Left wall of a robot's ring launcher; one a year. Points are (y, z) in mm: y rearward, z above the carpet.

- Bearings, 28.575 across, 7.95 wide including a 1.6 outside flange: (-122, 405), (-15, 494.8), (165, 252).
- Motor inside at (-122, 290.1): 19.05 pilot, three M5 on a 50.8 circle. Belt pull 330 N.
- Crossbars, M5: (-141.8, 215.4), (-141.8, 245.4), (-35.8, 346.2), (-55.1, 369.2), (100.9, 193.9).
- Feet, M5: y -105.7 and -14.3, z 98.8 and 113.8, on rails 83.8 high.
- Post brace: (-9, 335), (-9, 363).
- Radio: (17, 262), (99, 262). Lamp, 22 across: (22, 205). Sensor: (-15.8, 387.1). Cable clips: (-105, 226), (-22, 197), (112, 213).
- A 60 mm winch crosses at (-60, 64); cables cross around (-60, 156).
- Behind y = 0, the leads of a wheel unit pass beneath this wall, up to z 174.

The bearings settle the thickness. Without its flange each is 6.35 mm wide, so a 6.35 mm plate holds it over its full width and nothing stands proud inside. It also gives M5 screws nearly eight threads, so the brace screws straight into it.

I laser-cut the outline from 6061. A laser can't hold a bearing fit, so the three seats are bored afterwards in one set-up, which also keeps the distances between the shafts true. The 330 N belt pull is under 2 MPa on a seat.

The outline runs in straight lines between arcs of 32, 30 and 24 mm round the three shafts. At the foot a notch rises to z 99, 5 mm over the winch. Behind y = 0 the lower edge lifts to 178, 4 mm above the wheel unit's leads. Cables pass through a 90 x 34 mm slot with round ends. Powder coat finishes it, with the bearing seats, the motor's pilot hole and the threads plugged: a coat 0.08 mm thick would close a seat by 0.16 mm, and its bearing would no longer go in. The pilot hole would shrink from 19.2 to 19.04 mm, too small for the 19.05 pilot.

The model, in FreeCAD:

```python
"""Left launcher plate, left as seen from the robot's front. Its x and y are the brief's y and z; z runs inward from the outer face at z = 0."""

import math
import FreeCAD as App
import Part
from FreeCAD import Vector

INCH = 25.4
CLEAR = {3: 3.4, 4: 4.5, 5: 5.5, 6: 6.6}
HEX_SEAT = 28.565
MOTOR_PILOT = 19.05
MOTOR_CIRCLE = 50.8
BREAK = 0.4
PILOT_PLAY = 0.15
PLATE = 6.35
P_CLIPS = {6: (10, 1.2, 11, 4), 10: (10, 1.2, 13, 4), 16: (12, 1.4, 16, 5)}  # by bore: width, band, from the cable to the screw, thread
RAIL_W, RAIL_H, RAIL_WALL, RAIL_Z = 25.4, 50.8, INCH / 8, 33
RAIL_TOP = RAIL_Z + RAIL_H
POST_Y = -60
CROSS_Y = (POST_Y - 45.7, POST_Y + 45.7)
SHOT, NIP_GAP = 50, 38.1
SIDE_FRONT = -154
SIDE_BACK = 0
SIDE_UNDER = 178
LOWER = (-122, 405)
FLY_D = 101.6
LAUNCH_CENTRES = {-1: 114.9, 1: 113.3}  # left and right, for belts of 335 and 590
BEARING_SCREW = 19  # two screws' heads keep each launcher bearing's flange
FEEDER = (165, 252)
BAR_Z = 230.4
BAR_PLUG = (44, 18, 25)
PLUG_END = 15
PLUG_SHIFT = (BAR_PLUG[1] - RAIL_W) / 2 + RAIL_WALL  # a plug is screwed against one wall of its tube
RAMP_T = 3
RAMP_TOP = -60
ROD_AT = -305
ROD_D = 12.7
RING_T = 50.8
BRACKET_SCREWS = (15, 30)
BEAM_AT = -70
WINCH_Z = 64
CLAMP_Z = 349
BRACE_SCREW = 51
BRACE_RISE = 14
RADIO_AT = (58, 262)
RADIO_SCREW = 41
LAMP_AT = (22, 205)
LAMP_D = 22.5
CABLE_WAY, CABLE_WAY_AT = (90, 34), (POST_Y, 156)
RADIO_CLIP, INTAKE_CLIP, RISER_CLIP = (16, (-22, 181), 90), (10, (112, 200), 90), (10, (-92, 226), 180)


def polar(radius, angle, centre=(0, 0)):
    return centre[0] + radius * math.cos(math.radians(angle)), centre[1] + radius * math.sin(math.radians(angle))


def heading(a, b):
    return math.degrees(math.atan2(b[1] - a[1], b[0] - a[0]))


UPPER = polar(FLY_D + NIP_GAP, 90 - SHOT, LOWER)
NIP = polar((FLY_D + NIP_GAP) / 2, 90 - SHOT, LOWER)
LAUNCH_MOTORS = {side: (LOWER[0], LOWER[1] - centres) for side, centres in LAUNCH_CENTRES.items()}
LAUNCH_LEADS = 0  # the way the motors' leads point


def channel(along, above):
    """A point (y, z) of the ring's way: along the shot from the nip, and above the ring's middle."""
    return polar(above, 90 - SHOT, polar(along, 180 - SHOT, NIP))


RAMP_UNDER = -RING_T / 2 - RAMP_T
CROSS_BAR = (SIDE_FRONT + RAIL_W / 2, BAR_Z)
RAMP_BAR = channel(RAMP_TOP - RAIL_H / 2, RAMP_UNDER - RAIL_W / 2)
RAMP_ROD = channel(ROD_AT, RAMP_UNDER - ROD_D / 2)
BARS = ((CROSS_BAR, 90), (RAMP_BAR, 180 - SHOT))  # centre, and the way of the tube's long side


def motor_bolts(centre, turn, angles=(0, 120, 240)):
    return [polar(MOTOR_CIRCLE / 2, turn + a, centre) for a in angles]


def runs(circles):
    """The straight runs of a band drawn anticlockwise round circles (x, y, r); r < 0 lies outside the band. Each is (start, end, heading)."""
    found = []
    for a, b in zip(circles, circles[1:] + circles[:1]):
        way = heading(a, b) + math.degrees(math.asin((a[2] - b[2]) / math.dist(a[:2], b[:2])))
        found.append((polar(a[2], way - 90, a), polar(b[2], way - 90, b), way))
    return found


def band(circles):
    """The closed wire round those circles."""
    edges, lines = [], runs(circles)
    for k, (a, b, way) in enumerate(lines):
        edges.append(Part.LineSegment(Vector(*a, 0), Vector(*b, 0)).toShape())
        circle, (after, _, next_way) = circles[(k + 1) % len(lines)], lines[(k + 1) % len(lines)]
        sweep = (next_way - way) % 360 - (360 if circle[2] < 0 else 0)
        middle = polar(circle[2], way - 90 + sweep / 2, circle)
        edges.append(Part.Arc(Vector(*b, 0), Vector(*middle, 0), Vector(*after, 0)).toShape())
    return Part.Wire(edges)


def rounded(corners):
    """The circles that round the corners (x, y, r) of an anticlockwise polygon."""
    circles = []
    for before, c, after in zip(corners[-1:] + corners[:-1], corners, corners[1:] + corners[:1]):
        turn = (heading(c, after) - heading(before, c) + 180) % 360 - 180
        r = math.copysign(c[2], turn)
        circles.append((*polar(r / math.cos(math.radians(turn / 2)), heading(before, c) + 90 + turn / 2, c), r))
    return circles


def outline(circles):
    return Part.Face(band(circles))


def holes(points, d):
    """Drills for holes right through the plate."""
    return [Part.makeCylinder(d / 2, PLATE + 2, Vector(*p, -1)) for p in points]


def seats(points, d):
    """Cutters for seats with a lead-in at the outer face."""
    cutters = []
    for p in points:
        lead_in = Part.makeCone(d / 2 + BREAK, d / 2, BREAK, Vector(*p, 0))
        cutters.append(lead_in.fuse(Part.makeCylinder(d / 2, PLATE, Vector(*p, BREAK))))
    return cutters


BRACE_BOLTS = [(POST_Y + BRACE_SCREW, CLAMP_Z + s * BRACE_RISE) for s in (-1, 1)]
BRACKET_BOLTS = [(y, RAIL_TOP + z) for y in CROSS_Y for z in BRACKET_SCREWS]
BAR_BOLTS = [polar(s * PLUG_END, way, polar(PLUG_SHIFT, way - 90, centre)) for centre, way in BARS for s in (-1, 1)]
BEARING_BOLTS = [polar(BEARING_SCREW, a, centre) for centre in (LOWER, UPPER) for a in (0, 180)]
RADIO_BOLTS = [(RADIO_AT[0] + s * RADIO_SCREW, RADIO_AT[1]) for s in (-1, 1)]
BEAM_BOLT = channel(BEAM_AT - 12, 0)
side = -1

foot = rounded([(SIDE_FRONT, LOWER[1], 0), (SIDE_FRONT, RAIL_TOP, 4), (POST_Y - 31, RAIL_TOP, 2), (POST_Y - 14, WINCH_Z + 35, 12), (POST_Y + 14, WINCH_Z + 35, 12), (POST_Y + 31, RAIL_TOP, 2),
                (SIDE_BACK, RAIL_TOP, 4), (SIDE_BACK, SIDE_UNDER, 12), (RAMP_ROD[0] + 20, SIDE_UNDER, 0)])[1:-1]
plate = outline([*foot, (RAMP_ROD[0] + 6, SIDE_UNDER + 16, 16), (*FEEDER, 24), (*UPPER, 30), (*LOWER, LOWER[0] - SIDE_FRONT)]).extrude(Vector(0, 0, PLATE))

cutters = seats([LOWER, UPPER, FEEDER], HEX_SEAT)
cutters += holes([LAUNCH_MOTORS[side]], MOTOR_PILOT + PILOT_PLAY)
cutters += holes(motor_bolts(LAUNCH_MOTORS[side], LAUNCH_LEADS) + BAR_BOLTS + BRACKET_BOLTS + [RAMP_ROD], CLEAR[5])
cutters += holes(BRACE_BOLTS + BEARING_BOLTS, 5)
cutters += holes(RADIO_BOLTS, 4)
for bore, centre, way in (RISER_CLIP, RADIO_CLIP, INTAKE_CLIP):
    *_, reach, thread = P_CLIPS[bore]
    cutters += holes([polar(reach, way, centre)], thread)
cutters += holes([BEAM_BOLT], 3)
cutters += holes([LAMP_AT], LAMP_D)

length, width = CABLE_WAY
slot = outline([(CABLE_WAY_AT[0], CABLE_WAY_AT[1] + s * (length - width) / 2, width / 2) for s in (-1, 1)])
slot.translate(Vector(0, 0, -1))
cutters.append(slot.extrude(Vector(0, 0, PLATE + 2)))

result = plate.cut(cutters).removeSplitter()
Part.show(result)
```
